- Keeps dust and splashes out of an encoder's cover, at the joint with the bracket below it.
- Datum: the motor's axis. The faces are squares with cut corners, the cover's 65 mm and the bracket's 64.6 mm; the cover's slants lie 38.2 mm from the axis.
- The sealing land is 3 mm wide along the sides. At each corner it bends inward to 27.9 mm from the axis, in a lobe 8.2 mm wide, so that it passes inside the screw.
- Four round bosses, 5.2 mm across, stand through the joint on a 64 mm circle at 45°.
- The bosses stop the cover with 1.2 mm left between the faces.
- Up to 95 °C, indoors; opened only for repair.
- 20,000 a year.

The metal faces stop 1.2 mm apart, so the free thickness alone sets the squeeze. A 1.5 mm sheet is pressed by 20%, enough to take up cast faces without overloading the screws. Nitrile rubber suits oily dust and splashes, and a flat shape can be cut from sheet with a cheap steel-rule die.

The free outline lies 0.8 mm inside the cover's, to leave room for the squeezed edge. Rubber keeps its volume, so with an inset of only 0.1 mm the squeeze would widen a 2.9 mm strip along the sides to 2.9 × 1.5 / 1.2 = 3.62 mm, or 0.36 mm a side. At mid-height it would be about 0.54 mm, and the edge would show as a lip about 0.44 mm outside the cover, though the seal wouldn't suffer. With 0.8 mm the strip along the sides is 2.2 mm wide and swells by 0.28 mm a side, about 0.41 mm at mid-height, which leaves the edge there 0.39 mm inside the cover's and 0.19 mm inside the bracket's. That is more than the play on the bosses, which is 0.1 mm a side for the gasket and 0.2 mm for the cover. The inner edge follows the land. The four holes are 5.4 mm, 0.2 mm over the bosses, which therefore hold the gasket in place while the cover goes on.

The narrowest strip lies between a hole and the inside: 29.3 - 27.9 = 1.4 mm. It has to be laid on with some care, but it keeps each screw outside the seal.

The part in CadQuery (millimetres):

```python
"""Gasket."""

from math import radians, tan
import cadquery as cq

cast_fillet = 1
frame = 65
bracket_flat = 39
rim, lobe_w = 3, 8.2  # the sealing land of bracket, gasket and cover, which runs inside the screws
cover_circle = 64
cover_boss_d = 5.2
pilot_play = 0.4
gasket_inset = 0.8  # free; the squeeze moves the edge out by about 0.4
gasket_t = 1.5  # free; squeezed by 20%
cover_flat = 43
cover_corner_r = 6


def lean(depth, angle):
    return depth * tan(radians(angle))


def octagon(across, flat, radius, height):
    """A square with its corners cut so that each side keeps the length flat."""
    return (
        cq.Workplane("XY")
        .rect(across, across)
        .extrude(height)
        .edges("|Z")
        .chamfer((across - flat) / 2)
        .edges("|Z")
        .fillet(radius)
    )


def room_mouth(height):
    """The inner edge of the sealing land. A lobe at each corner keeps the cover's screw outside the seal."""
    lobes = (
        cq.Workplane("XY")
        .polarArray(cover_circle / 2 + lobe_w / 2, 45, 360, 4)
        .rect(2 * lobe_w, lobe_w)
        .extrude(height)
    )
    return (
        cq.Workplane("XY")
        .rect(frame - 2 * rim, frame - 2 * rim)
        .extrude(height)
        .edges("|Z")
        .chamfer((frame - bracket_flat) / 2 - rim + lean(rim, 22.5))
        .cut(lobes)
        .edges("|Z")
        .fillet(2 * cast_fillet)
    )


gasket_hole = cover_boss_d + pilot_play / 2


def gasket_outline(height):
    return octagon(
        frame - 2 * gasket_inset,
        cover_flat - 2 * lean(gasket_inset, 22.5),
        cover_corner_r - gasket_inset,
        height,
    )


gasket = (
    gasket_outline(gasket_t)
    .cut(room_mouth(gasket_t))
    .faces(">Z")
    .workplane(origin=(0, 0, 0))
    .polarArray(cover_circle / 2, 45, 360, 4)
    .hole(gasket_hole)
)

result = gasket
```
